Two floor posts in a welding cell each end in a plate on which a bought unit stands: a button box on one, a torch cleaner on the other. One plate should serve both.

- Posts: square steel tubes of 70 and 80 mm, centred below the plate.
- Units: both have two M8 threads, 14 mm deep, 108 mm apart about the middle. The screws are M8 × 20 and come from below, with 13 mm heads.
- An 8 mm cable passes from each unit down into its post.
- Heaviest unit: the cleaner, 14 kg. Allow for a 150 N push, 200 mm over the plate, along the line of the screws.
- Indoors, among spatter. 400 a year.

A flat plate does all of this, so it is laser-cut from S235, deburred and welded to its post.

The larger post sets the width. At 90 mm the plate leaves 5 mm for a fillet weld on each side of the 80 mm tube. Along the other way it is 130 mm long, which puts 6.5 mm of steel beyond the screw holes. The screw heads then clear the 80 mm tube by 7.5 mm, so a key reaches them from below.

With 10 mm of thickness, an M8 × 20 screw enters the unit by 10 mm and doesn't touch the bottom of its 14 mm thread. The push makes 30 N m, or 278 N at a screw 14 mm beyond the tube, which bends the plate at under 3 MPa.

The screw holes are 9 mm, and an 11 mm hole in the middle passes the cable. The corners are rounded to 6 mm.

The part in CadQuery (millimetres):

```python
"""Post cap."""

import cadquery as cq

CENTRE = [(0, 0)]

CLEAR = {3: 3.4, 4: 4.5, 5: 5.5, 6: 6.6, 8: 9, 10: 11, 12: 13.5, 16: 18}
STAND_PLATE = 10
STAND_CORNER = 6
POST_CAP, POST_CAP_SCREWS = (90, 130), [(0, -54), (0, 54)]

size = POST_CAP
thickness = STAND_PLATE
corner = STAND_CORNER
holes = [(CLEAR[8], POST_CAP_SCREWS), (CLEAR[10], CENTRE)]

part = cq.Workplane("XY").rect(*size).extrude(thickness).edges("|Z").fillet(corner)
for d, spots in holes:
    part = part.cut(cq.Workplane("XY").pushPoints(spots).circle(d / 2).extrude(thickness))

result = part
```
